A bevel pinion runs in two 10 x 19 x 5 ball bearings pressed into one straight bore of 18.99 mm. Taking the bore's front face as zero, the first bearing fills 0 to 5 mm and the second 12.5 to 17.5 mm. This part keeps their outer rings apart, is dropped in by hand, and passes on the pinion's thrust, about 80 N at peak. The inner rings are 12.9 mm across and turn with the pinion's 10 mm hub; the outer rings begin at 13 mm. The same cross-section should also serve for a short ring that slips over a motor's 16 mm boss. A year's need is 100.

The spacer must touch only the outer rings, and its length sets where the second bearing stops, so the two faces matter most. It is 7.5 mm long. I turn and drill it from aluminium bar: 80 N on a ring of 77 mm² is about 1 MPa. The outside is 18.9 mm, 0.09 under the bore, so it drops in without a press. The hole is 16.1 mm. That stands 1.6 mm clear of the turning inner rings all round, and it is also the size that fits over the motor's boss, so one drill and one bar setting serve both rings.

The part in FreeCAD (millimetres):

```python
"""Bearing spacer. Lies against a pinion bearing's outer ring; the short one also centres the motor's boss. z = 0 is the face on the first bearing, 5 mm in from the bore's front face."""

import FreeCAD as App
import Part
from FreeCAD import Vector

MOTOR_BOSS = 16
PINION_BEARING_D = 19
PINION_SPACER = 7.5


def make_ring(inner, outer, length):
    """A plain ring that stands on z = 0; inner and outer are diameters."""
    ring = Part.makeCylinder(outer / 2, length)
    hole = Part.makeCylinder(inner / 2, length + 2, Vector(0, 0, -1))
    return ring.cut(hole)


length = PINION_SPACER

result = make_ring(MOTOR_BOSS + 0.1, PINION_BEARING_D - 0.1, length)
Part.show(result)
```
